Before a robot tool changer locks, two pins on the robot side bring the halves into line, and afterwards they carry the twist between them, up to 6.3 kN sideways on each. A pin enters a hardened bushing of 12.48 mm bore with a 0.8 mm chamfer, 0.15 mm below the tool's mating face and 14 mm long, with free depth to 36 mm; it must catch when the robot is 1.5 mm off, enter before the lock's 24.3 mm nose does, and leave 0.02 mm of play. It stands in an aluminium body that can be bored to 22 mm wide and 44 mm deep, must be replaceable from the mating face with a hand key, and works in coolant mist; 2,400 a year.

The nose is 29.7 mm long, 5.4 mm more than the lock's. Its land is 12.46 mm over the first 8 mm, then tapers to a rounded 10 mm tip, which catches 2.0 mm of error with the bushing's chamfer.

Sideways load is worst at the end of the land. There it bends the 11.86 mm relief at the shoulder with 6,250 × 7.5 / 164 mm³ = 286 MPa. The reliefs are round, against fatigue.

Behind the 21 mm shoulder, a 15.98 mm pilot 18 mm long carries the bending into the aluminium. The M10 thread beyond it only holds the pin in. Placed right at the shoulder, its 8.16 mm core would see about 880 MPa with the load at mid-land.

The pin is turned from toughened 420 stainless. Nose, shoulder and pilot are hardened while the thread stays tough, and nose and pilot are ground in line. A broached 4 mm hexagon in the tip takes the key.

CAD program (build123d, mm):

```python
"""Guide pin, nose down: z = 0 is the shoulder's lower face, level with the robot side's mating face; pilot and thread go up."""

from functools import cache
from math import radians, tan
from build123d import *

EDGE = 0.5  # lead-ins and broken edges
MOUTH = 0.3  # chamfer of the shoulder's edges
LEAD = 1  # lead-in of the thread
DRILL_POINT = 140
M10 = (10, 1.5, 8.5)
PIN_BORE, PIN_PLAY = 12.5, 0.04  # the bushing closes by 0.02 when it is pressed in
PIN_L, PIN_LAND_L, PIN_TIP_D, PIN_TIP_ROUND = 29.7, 8, 10, 2.5
PIN_SHOULDER_D = 21
PIN_SHOULDER_L = 3
UNDERCUT = 0.3
PIN_NOSE_ROOT, PIN_PILOT_ROOT = 0.5, 1  # the pin's reliefs are round, against fatigue
PIN_SOCKET_AF = 4
PIN_SOCKET_L, PIN_SOCKET_DRILL_D, PIN_SOCKET_DRILL_L = 5, 4.1, 6.5
PIN_PILOT_D = 16
PIN_PILOT_L = 18
PIN_PILOT_PLAY = 0.02
PIN_NECK_D, PIN_NECK_L, PIN_NECK_CORNER, PIN_THREAD_L = 7.7, 3, 1, 12


def from_below(points, z=0):
    return [Plane((x, y, z), z_dir=(0, 0, -1)) for x, y in points]


def section(points, rounds=()):
    """Half section through the axis from (r, z) corners; rounds lists (corner, radius)."""
    with BuildSketch(Plane.XZ) as half:
        with BuildLine():
            Polyline(*points, close=True)
        make_face()
        for corner, radius in rounds:
            fillet(half.vertices().sort_by_distance((*corner, 0))[0], radius)
    return half.sketch


def hole(*steps, mouth=MOUTH, point=False):
    """A stepped hole down from z = 0: (diameter, depth) steps, a chamfered mouth and perhaps the drill's point."""
    r = steps[0][0] / 2
    corners, top = [(0, 0), (r + mouth, 0)] if mouth else [(0, 0)], -mouth
    for d, depth in steps:
        corners += [(d / 2, top), (d / 2, -depth)]
        top = -depth
    corners.append((0, top - point * steps[-1][0] / 2 / tan(radians(DRILL_POINT / 2))))
    with BuildPart() as cutter:
        revolve(section(corners), Axis.Z)
    return cutter.part


def cut(cutter, planes):
    with Locations(*planes):
        add(cutter, mode=Mode.SUBTRACT)


PIN_NECK = PIN_SHOULDER_L + PIN_PILOT_L
PIN_END = PIN_NECK + PIN_NECK_L + PIN_THREAD_L
PIN_LAND, PIN_PILOT = (PIN_BORE - PIN_PLAY) / 2, (PIN_PILOT_D - PIN_PILOT_PLAY) / 2
PIN_ROOTS = [(PIN_LAND, 0, -1, PIN_NOSE_ROOT), (PIN_PILOT, PIN_SHOULDER_L, 1, PIN_PILOT_ROOT)]  # shank radius, shoulder face, side, root radius


@cache
def make_guide_pin():
    shoulder = PIN_SHOULDER_D / 2
    nose_root, pilot_root = ([(r, z + side * root), (r - UNDERCUT + root, z + side * root), (r - UNDERCUT + root, z)] for r, z, side, root in PIN_ROOTS)
    with BuildPart() as pin:
        revolve(section([
            (0, -PIN_L), (PIN_TIP_D / 2, -PIN_L), (PIN_LAND, -PIN_LAND_L), *nose_root,
            (shoulder - MOUTH, 0), (shoulder, MOUTH), (shoulder, PIN_SHOULDER_L - MOUTH), (shoulder - MOUTH, PIN_SHOULDER_L),
            *pilot_root[::-1], (PIN_PILOT, PIN_NECK - EDGE), (PIN_PILOT - EDGE, PIN_NECK),
            (PIN_NECK_D / 2, PIN_NECK), (PIN_NECK_D / 2, PIN_NECK + PIN_NECK_L), (M10[0] / 2, PIN_NECK + PIN_NECK_L),
            (M10[0] / 2, PIN_END - LEAD), (M10[0] / 2 - LEAD, PIN_END), (0, PIN_END),
        ], [((PIN_TIP_D / 2, -PIN_L), PIN_TIP_ROUND), *(((PIN_NECK_D / 2, PIN_NECK + z), PIN_NECK_CORNER) for z in (0, PIN_NECK_L))]), Axis.Z)
        # Round reliefs on both sides of the shoulder
        for r, z, side, root in PIN_ROOTS:
            with Locations((0, 0, z + side * root)):
                Torus(r - UNDERCUT + root, root, mode=Mode.SUBTRACT)
        cut(hole((PIN_SOCKET_DRILL_D, PIN_SOCKET_DRILL_L), mouth=0, point=True), from_below([(0, 0)], -PIN_L))
        with BuildSketch(Plane.XY.offset(-PIN_L)):
            RegularPolygon(PIN_SOCKET_AF / 2, 6, major_radius=False)
        extrude(amount=PIN_SOCKET_L, mode=Mode.SUBTRACT)
    return pin.part


result = make_guide_pin()
```
